- Collects at least 80 ml of dust in a floor robot, and lifts out upward for emptying and washing.
- Datum: floor under the robot's centre; y rearward, z up.
- Base plate z 8 to 9.8, with a slot 69 × 13 near the centre. A low frame on it, which measures x ±49.7, y −21.7 to 18.7 inside at its foot, locates the bin.
- Behind that stands the fan. Its Ø30 inlet is at (0, 62), ringed by Ø42 foam whose free top is at z 37.1; squeeze it by 1 mm.
- Shell opening from z 46 up: x ±51.7, y −23.7 to 87.7 at its narrowest, rear corners rounded to about 40.
- Cover: rests at z 58.2; its clips hook under a ledge at z 50.5, x ±51.2, y ±5.5.
- Felt filter 55.8 × 35.8 × 2 at (0, 60), under a push-in frame that must stay put.
- Air 1.2 L/s, upward from the floor. Dust must not fall back when it stops.
- 200,000 a year.

The space has two depths, so the bin does too: a deep box in front, and a shelf over the fan at z 36.1, which squeezes the foam from 3 to 2 mm.

The nozzle passes through the slot and ends 3 mm above the floor. Its mouth is about 65 mm wide and narrows to a 25 mm throat of 210 mm², where 1.2 L/s moves at 5.7 m/s. From there a riser goes up to z 42. Dust drops beside it and can't run back. About 100 ml fits below its top.

The filter lies in a walled pocket on two ribs that keep it off the shelf. Two beads, about 0.25 mm high, hold its frame down. A flange round the outside at z 50.5 takes the cover's clips.

Polypropylene survives drops and washing, and gives a little at the beads. It is injection moulded with 1.4 mm walls, parted at the flange. The passage narrows upward, so it draws out downward without a slide.

The part in build123d (millimetres):

```python
"""Dust bin."""

from math import radians, tan
from build123d import *

WALL = 1.8
DRAFT = 1
PAN = 8  # floor clearance
PAN_TOP = PAN + WALL
SLOT_X, SLOT_Y, SLOT_R, SLOT_BOW, NOZZLE_Z = 29.2, 1.4, 4.9, 2.5, 3
FAN = (0, 62)
INLET_D = 30
BIN_X = 50
BIN_Y0 = -22
BIN_STEP = 19
BIN_Y1 = 86
BIN_WALL = 1.4
BIN_SHELF, BIN_FLANGE, BIN_TOP, RISER_TOP = 36.1, 50.5, 58.2, 42
THROAT_W, THROAT_Z = 25, 16  # the nozzle narrows to 210 mm2, where 1.2 L/s of air rise at 5.7 m/s
FILTER_AT = (0, 60)
FILTER_SIZE = (56, 36)
FILTER_Z = 39.7
POCKET_TOP = 47
FRAME_TOP = POCKET_TOP - 2
BEAD = 0.22
CUT = Mode.SUBTRACT


def outline(*corners):
    """A closed sketch through (x, y) or (x, y, corner radius)."""
    with BuildSketch() as sketch:
        Polygon(*[c[:2] for c in corners], align=None)
        for x, y, radius in (c for c in corners if len(c) == 3):
            fillet(sketch.vertices().sort_by_distance((x, y, 0))[0], radius)
    return sketch.sketch


def panel(x0, x1, y0, y1, radius=0):
    return outline(*[(x, y, radius) if radius else (x, y) for x, y in ((x0, y0), (x1, y0), (x1, y1), (x0, y1))])


def pad(width, length, radius=0):
    return panel(-width / 2, width / 2, -length / 2, length / 2, radius)


def drafted(sketch, z0, z1, draft=DRAFT):
    """The sketch, drawn at z0 and narrowing toward z1."""
    solids = extrude(sketch, abs(z1 - z0), dir=(0, 0, 1 if z1 > z0 else -1), mode=Mode.PRIVATE).solids()
    if draft:
        solids = [s.draft(s.faces().sort_by(Axis.Z)[1:-1], Plane.XY, draft if z1 > z0 else -draft) for s in solids]
    return Part(solids).moved(Pos(Z=z0))


def prism(sketch, z0, z1, draft=DRAFT, mode=Mode.ADD):
    add(drafted(sketch, z0, z1, draft), mode=mode)


def turn(*corners, arc=360, mode=Mode.ADD):
    """A profile of (radius, z) revolved about z."""
    add(revolve(outline(*corners).moved(Plane.XZ.location), Axis.Z, arc, mode=Mode.PRIVATE), mode=mode)


def post(d, z0, z1, draft=0.6, mode=Mode.ADD):
    """A round boss or hole of diameter d at z0, narrowing toward z1."""
    turn((0, z0), (d / 2, z0), (d / 2 - abs(z1 - z0) * tan(radians(draft)), z1), (0, z1), mode=mode)


def across(sketch, plane, width, mode=Mode.ADD):
    """A profile on an upright plane, extruded evenly to both sides."""
    add(extrude(sketch.moved(plane.location), width / 2, both=True, mode=Mode.PRIVATE), mode=mode)


def slot_outline(by=0):
    """The suction nozzle: a straight back, round ends and a bowed front."""
    r, bow = SLOT_R + by, (SLOT_X ** 2 + SLOT_BOW ** 2) / (2 * SLOT_BOW)
    x, y = SLOT_X + r * SLOT_X / bow, SLOT_Y - r * (bow - SLOT_BOW) / bow
    with BuildSketch() as sketch:
        with BuildLine():
            Line((-SLOT_X, SLOT_Y + r), (SLOT_X, SLOT_Y + r))
            ThreePointArc((x, y), (0, SLOT_Y - SLOT_BOW - r), (-x, y))
            for s in (1, -1):
                ThreePointArc((s * SLOT_X, SLOT_Y + r), (s * (SLOT_X + r), SLOT_Y), (s * x, y))
        make_face()
    return sketch.sketch


def bin_outline(by=0, deep=False):
    x, back, r = BIN_X + by, (BIN_STEP if deep else BIN_Y1) + by, (6 if deep else 38) + by
    return outline((-x, BIN_Y0 - by, 8 + by), (x, BIN_Y0 - by, 8 + by), (x, back, r), (-x, back, r))


def filter_outline(by=0):
    return pad(FILTER_SIZE[0] + 2 * by, FILTER_SIZE[1] + 2 * by, 10 + by)


def funnel(by=0):
    """The nozzle's passage, which narrows upward to the throat, or its outside."""
    end, throat, lift = SLOT_X + SLOT_R, THROAT_W / 2 + by, 1.15 * by
    side = [(end, NOZZLE_Z), (end, NOZZLE_Z + 1 + lift), (throat, THROAT_Z + lift / 2, 4 - by), (throat - 0.3, RISER_TOP)]
    with BuildPart() as body:
        across(outline(*side, *[(-c[0], *c[1:]) for c in side[::-1]]), Plane.XZ, 30)
        prism(slot_outline(by - 1.7), NOZZLE_Z, RISER_TOP, 0.6, Mode.INTERSECT)
    return body.part


flange, shelf, floor = BIN_FLANGE + BIN_WALL, BIN_SHELF + BIN_WALL, PAN_TOP + BIN_WALL
flare = (BIN_TOP - BIN_FLANGE) * tan(radians(DRAFT))
with BuildPart() as bin_:
    prism(bin_outline(), BIN_FLANGE, BIN_SHELF)
    prism(bin_outline(deep=True), BIN_FLANGE, PAN_TOP)
    prism(bin_outline(1.2), BIN_FLANGE, flange, 0)
    prism(bin_outline(0.1), flange, BIN_TOP)
    prism(bin_outline(flare - BIN_WALL), BIN_TOP, shelf, mode=CUT)
    prism(bin_outline(flare - BIN_WALL, deep=True), BIN_TOP, floor, mode=CUT)
    # The nozzle goes down through the pan; inside it narrows to a riser, so that the air is fast and dust can't fall back
    prism(slot_outline(0.1), PAN_TOP, NOZZLE_Z + 0.8, 0.8)
    prism(slot_outline(0.1 - (PAN_TOP - NOZZLE_Z - 0.8) * tan(radians(0.8))), NOZZLE_Z + 0.8, NOZZLE_Z, 25)
    prism(slot_outline(-1.3), floor, NOZZLE_Z + 4.6, mode=CUT)
    add(funnel(BIN_WALL - 0.1))
    add(funnel(), mode=CUT)
    # The filter's pocket, with two beads that its frame snaps under, ribs under the filter and the outlet to the fan
    with Locations(FILTER_AT):
        prism(filter_outline(1.4), shelf, POCKET_TOP, 0.6)
        prism(filter_outline(0.05), POCKET_TOP, FILTER_Z, 0.6, CUT)
        prism(filter_outline(-1.2), FILTER_Z, shelf, mode=CUT)
        with PolarLocations(0, 2):
            y = FILTER_SIZE[1] / 2
            across(outline((y + 0.2, FRAME_TOP - 0.1), (y - BEAD, FRAME_TOP + 0.4), (y - BEAD, FRAME_TOP + 0.7), (y + 0.2, POCKET_TOP - 0.1)), Plane.YZ, 16)
    with Locations(FAN):
        post(INLET_D, shelf, BIN_SHELF, 0, CUT)
    for x in (-6, 6):
        prism(panel(x - 0.5, x + 0.5, FILTER_AT[1] - FILTER_SIZE[1] / 2, FILTER_AT[1] + FILTER_SIZE[1] / 2), shelf, FILTER_Z, 0)

result = bin_.part
```
